A small servo motor drives a toothed belt inside a robot's forearm. It needs a mount on which it can be shifted to tension the belt. Datum: the motor's axis where it meets the room's floor, with x along the belt.

- Motor: 60 mm square flange with a spigot 50 mm wide and 3 mm high, and four 4.5 mm holes on a 70 mm circle, at 45°. It hangs below the floor, in a window 66 mm long in x and 76 mm wide, which runs from y = -32 to +44 mm to let the motor's plugs through.
- Floor: aluminium, 9 mm thick, with four M4 through threads at x = ±39, y = ±22 mm.
- The pulley begins 11 mm above the floor; the belt's strands run up to 15 mm either side of x.
- The room is 94 mm wide.
- Adjustment: 3 mm in x.
- Belt pull on the shaft: up to 270 N.
- Clean, dry, indoors. 80 a year.

Height is scarce: plate and screw heads must fit under a pulley that begins 11 mm up. A 5 mm plate with 4 mm heads leaves 2 mm.

The motor is screwed on from below, so its M4 threads are in the plate and only 5 mm long. That speaks for steel over aluminium. S235 is laser-cut, drilled and tapped, then zinc plated.

At 94 × 62 mm the plate laps 14 mm over the floor at both ends of the window. Four slots there let it slide 3 mm along the belt. Their screw heads stay 3 mm outside the strands, so a key reaches them with the belt on. Four M4 screws at about 4 kN each hold some 1.9 kN by friction, against 270 N of belt pull.

The spigot's hole is 50.3 mm. A close fit would gain nothing, since the plate's position is set by the belt.

CAD program (build123d, mm):

```python
"""Motor plate."""

import math
from collections import namedtuple
from build123d import *

Metric = namedtuple("Metric", "pitch core clear head socket")
METRIC = {  # ISO 261 threads and ISO 4762 heads
    3: Metric(0.5, 2.5, 3.4, 5.5, 2.5),
    4: Metric(0.7, 3.3, 4.5, 7, 3),
    5: Metric(0.8, 4.2, 5.5, 8.5, 4),
    6: Metric(1, 5, 6.6, 10, 5),
    8: Metric(1.25, 6.8, 9, 13, 6),
    10: Metric(1.5, 8.5, 11, 16, 8),
    12: Metric(1.75, 10.2, 13.5, 18, 10),
    16: Metric(2, 14, 18, 24, 14),
    20: Metric(2.5, 17.5, 22, 30, 17),
}
Servo = namedtuple("Servo", "watts torque side spigot pcd screw shaft reach flange stator brake encoder end_screw kg")
SERVOS = {
    "Waist": Servo(3000, 9.8, 130, 110, 145, 8, 22, 55, 12, 165, 45, 35, 6, 13),
    "Main": Servo(1500, 4.9, 130, 110, 145, 8, 22, 55, 12, 112, 45, 30, 6, 8.2),
    "Elbow": Servo(1000, 3.2, 100, 95, 115, 6, 19, 30, 10, 88, 32, 24, 6, 4.8),
    "Roll": Servo(400, 1.27, 60, 50, 70, 5, 14, 30, 7, 76, 32, 22, 0, 1.6),
    "Wrist": Servo(200, 0.64, 60, 50, 70, 4, 11, 30, 7, 52, 26, 20, 0, 1.1),
}
MOTOR_PLATE, MOTOR_PLATE_HOLES = (88, 62, 5), (78, 44)  # its screws lie beside the belt
X, Y, Z = Vector(1, 0, 0), Vector(0, 1, 0), Vector(0, 0, 1)
Cut = namedtuple("Cut", "kind plane points d depth pitch blind lead", defaults=(0, False, 0))
Pocket = namedtuple("Pocket", "plane sketch depth")


def facing(way, x=0, y=0, z=0, along=None):
    """The plane through a point that looks that way."""
    return Plane((x, y, z), x_dir=along or (Y if abs(way.X) > 0.9 else X), z_dir=way)


def polar(r, angle):
    return r * math.cos(math.radians(angle)), r * math.sin(math.radians(angle))


def ring(pcd, count, start=0):
    return [polar(pcd / 2, start + 360 * k / count) for k in range(count)]


def corners(wide, high, x=0, y=0):
    return [(x + i * wide / 2, y + j * high / 2) for i in (-1, 1) for j in (-1, 1)]


def tapped(plane, points, m, depth, blind=True, pitch=None):
    return Cut("tap", plane, points, m, depth, pitch or METRIC[m].pitch, blind)


def tap_drill(c):
    return METRIC[c.d].core if c.pitch == METRIC[c.d].pitch else c.d - c.pitch


def machine(*cuts):
    """Takes holes, seats and pockets out of the part that is being built."""
    for c in cuts:
        if isinstance(c, Pocket):
            extrude(c.plane * c.sketch(), amount=c.depth, dir=-c.plane.z_dir, mode=Mode.SUBTRACT)
            continue
        r = c.d / 2
        side = [(r + c.lead, 0), (r, -c.lead)] if c.lead else [(r, 0)]
        side.append((r, -c.depth))
        if c.kind == "tap" and c.blind:  # the tap drill runs on three pitches
            side += [(tap_drill(c) / 2, -c.depth), (tap_drill(c) / 2, -c.depth - 3 * c.pitch)]
        tool = Solid.revolve(Face(Wire.make_polygon([(u, 0, v) for u, v in [(0, 0), *side, (0, side[-1][1])]])), 360, Axis.Z)
        add([c.plane.location * Pos(*p) * tool for p in c.points], mode=Mode.SUBTRACT)


MOTOR_PLATE_CUTS = {"motor screws": tapped(facing(-Z), ring(SERVOS["Wrist"].pcd, 4, 45), SERVOS["Wrist"].screw, MOTOR_PLATE[2], False)}

with BuildPart() as slide:
    with BuildSketch():
        RectangleRounded(MOTOR_PLATE[0] + 6, MOTOR_PLATE[1], 10)
        Circle(SERVOS["Wrist"].spigot / 2 + 0.15, mode=Mode.SUBTRACT)
        with Locations(corners(*MOTOR_PLATE_HOLES)):
            SlotCenterToCenter(3, METRIC[4].clear, mode=Mode.SUBTRACT)
    extrude(amount=MOTOR_PLATE[2])
    machine(*MOTOR_PLATE_CUTS.values())

result = slide.part
```
